This is the output gear of the main roller's drive in a robot vacuum: it turns the roller, and carries that end of it. The user must be able to tilt the roller and pull it off without tools.

Datum: the gear's axis, and the gear case's face toward the roller; z away from the roller.
- Driven by an acetal idler: module 0.7, 30 teeth, profile shift −0.3, 21 mm away, z 7.2 to 11.3. The speed must stay the same.
- Two sealed 688 ball bearings (8 × 16 × 5) sit in the case, from z 1 to 6 and from 10.5 to 15.5. Their inner rings measure 10.6 across.
- Hole in the roller's housing: 9 mm, z −2 to 0.
- The roller's socket opens at z −3.5 and is 6.5 deep: a cross of four slots, 3.0 wide, reaching 4.3 from the axis.

It runs at 1,250 rpm and 0.045 N m, with 0.12 N m in a jam. Hair and dust come near. 50,000 a year.

Gear, shaft and coupling are one moulding in PA6, which is tough and pairs well with the acetal idler. Equal speed means 30 teeth. Their shift of +0.3 balances the idler's −0.3, so the distance stays at 21 mm.

The journals measure 8.04 mm, a light press in the bearings, over 2.9 mm of each seat; the rest tapers for the mould. The shoulders are at most 10.6 mm across, so they touch the inner rings only. The web is thinned on both faces, and the outer bearing reaches into that recess without touching it.

Four lugs, 2.2 mm wide and reaching 3.9 mm from the axis, go 6 mm into the roller. They leave 0.4 mm of play on every flank, which lets the roller tilt off. In a jam the cross twists with 120 × 2.2/55, about 5 MPa.

A bore runs in from the outer end to z −1, and tapers from 4.6 to 4.0 mm for the mould. It keeps the shaft's wall between 1.7 and 2.0 mm, so that the journals don't sink.

CAD program (build123d, mm):

```python
"""Roller gear."""

from math import acos, cos, degrees, pi, radians, sin, tan
from build123d import *

DRAFT = 1
RIB_DRAFT = 0.6
WALL = 2
LEAD_IN = 0.3
SHIFT = 0.3
BACKLASH = 0.08
ROLLER_GEAR = (0.7, 30)
LEVEL_B = (7.2, 11.3)
BEARING = (8, 16, 5)
SHAFT_GRIP = 0.04
ROLLER_BEARINGS = (1, 10.5)  # where the two of the roller's gear begin
ROLLER_Y, TUNNEL_Y = (-81, 66.5), (-85, 70)  # measured across the robot, not from the case's face: the ends of the roller without its caps; the inside of its housing's end walls
ROLLER_DOG = (2.2, 3.9)
DOG_LENGTH = 6


def polar(r, angle, about=(0, 0)):
    return about[0] + r * cos(radians(angle)), about[1] + r * sin(radians(angle))


def slope(angle):
    return tan(radians(angle))


def disc(r, at=(0, 0)):
    return Face(Wire.make_circle(r, Plane((*at, 0))))


def polygon(points, r=0):
    turn = sum(a[0] * b[1] - a[1] * b[0] for a, b in zip(points, [*points[1:], points[0]]))
    face = Face(Wire.make_polygon([(*p, 0) for p in (points if turn > 0 else points[::-1])]))
    return face.fillet_2d(r, face.vertices()) if r else face


def rect(x0, x1, y0, y1, r=0, grow=0):
    (x0, x1), (y0, y1) = sorted((x0, x1)), sorted((y0, y1))
    return polygon([(x0 - grow, y0 - grow), (x1 + grow, y0 - grow), (x1 + grow, y1 + grow), (x0 - grow, y1 + grow)], r)


def centred(length, width, r=0, at=(0, 0)):
    return rect(at[0] - length / 2, at[0] + length / 2, at[1] - width / 2, at[1] + width / 2, r)


def prisms(outlines, z0, z1, draft=DRAFT, on=Plane.XY):
    """Extrusions that have their outline at z0 and narrow toward z1 by the draft."""
    solids = []
    for outline in outlines if isinstance(outlines, list) else [outlines]:
        for face in outline.faces():
            solid = Solid.extrude(Pos(0, 0, z0) * face, (0, 0, z1 - z0))
            if draft:
                walls = [f for f in solid.faces() if abs(f.normal_at().Z) < 0.01]
                solid = solid.draft(walls, Plane((0, 0, z0), z_dir=(0, 0, z1 - z0)), draft)
            solids.append(on.location * solid)
    return solids


def pad(*sizes, **options):
    add(prisms(*sizes, **options))


def pocket(*sizes, **options):
    add(prisms(*sizes, **options), mode=Mode.SUBTRACT)


def end_chamfer(part, end, size):
    """Breaks the outer edge of the lowest (0) or highest (-1) face."""
    chamfer(part.faces().sort_by(Axis.Z)[end].outer_wire().edges(), size)


def teeth(module, count, shift):
    """An involute outline with a tooth on +x."""
    pitch = module * count / 2
    base, tip, root = pitch * cos(radians(20)), pitch + module * (1 + shift), pitch - module * (1.25 - shift)
    involute = lambda angle: tan(angle) - angle
    thick = module * (pi / 2 + 2 * shift * slope(20) - BACKLASH)
    half = lambda r: degrees(thick / (2 * pitch) + involute(radians(20)) - involute(acos(min(1, base / r))))
    start = max(base, root)
    radii = (start, 0.6 * start + 0.4 * tip, tip)
    edges = []
    for k in range(count):
        a, b = 360 * k / count, 360 * (k + 1) / count
        up, down = [polar(r, a - half(r)) for r in radii], [polar(r, a + half(r)) for r in radii[::-1]]
        edges += [Edge.make_three_point_arc(*up), Edge.make_line(up[2], down[0]), Edge.make_three_point_arc(*down)]
        gap = [down[2], *([polar(root, a + half(start) + 0.5), polar(root, b - half(start) - 0.5)] if root < base else []), polar(start, b - half(start))]
        edges += [Edge.make_line(p, q) for p, q in zip(gap, gap[1:])]
    return Face(Wire(edges))


def tip_radius(gear, shift=-SHIFT):
    return gear[0] * (gear[1] / 2 + 1 + shift)


def gear_web(gear, shift, level, hub):
    """A rim of teeth on a web that is thinned from both faces."""
    rim, (z0, z1) = tip_radius(gear, shift) - 2.25 * gear[0] - 1.5, level
    pad(teeth(*gear, shift), z0, z1, 0)
    pocket(disc(rim) - disc(hub), z0, z0 + 1.1, 3)
    pocket(disc(rim) - disc(hub), z1, z1 - 1.1, 3)


def dog_section(play):
    """Four lugs with radial flanks, which centre the roller as they drive it."""
    width, reach = ROLLER_DOG[0] + 2 * play, ROLLER_DOG[1] + play
    return ((centred(20, width) + centred(width, 20)).face() & disc(reach)).face()


CASE_Y = TUNNEL_Y[1] + WALL

(inner, outer), (d, _, width) = ROLLER_BEARINGS, BEARING
cap, journal, seat = ROLLER_Y[1] + WALL - CASE_Y, disc((d + SHAFT_GRIP) / 2), 2.9
with BuildPart() as gear:
    gear_web(ROLLER_GEAR, SHIFT, LEVEL_B, 5.2)
    pocket(disc(5.3), LEVEL_B[1], outer, 0)  # the shoulders touch the inner rings only
    pad(disc(5.2), LEVEL_B[0], inner + width)
    pad(journal, inner + width, inner + width - seat, 0)
    pad(journal, inner + width - seat, cap + 0.5, RIB_DRAFT)
    pad(dog_section(0), cap + 0.5, cap - DOG_LENGTH, RIB_DRAFT)
    pad(journal, outer, outer + seat, 0)
    pad(journal, outer + seat, outer + width + 0.3, RIB_DRAFT)
    end_chamfer(gear, 0, 0.4)
    end_chamfer(gear, -1, LEAD_IN)
    pocket(disc(2.3), outer + width + 0.3, cap + 2.5)

result = gear.part
```
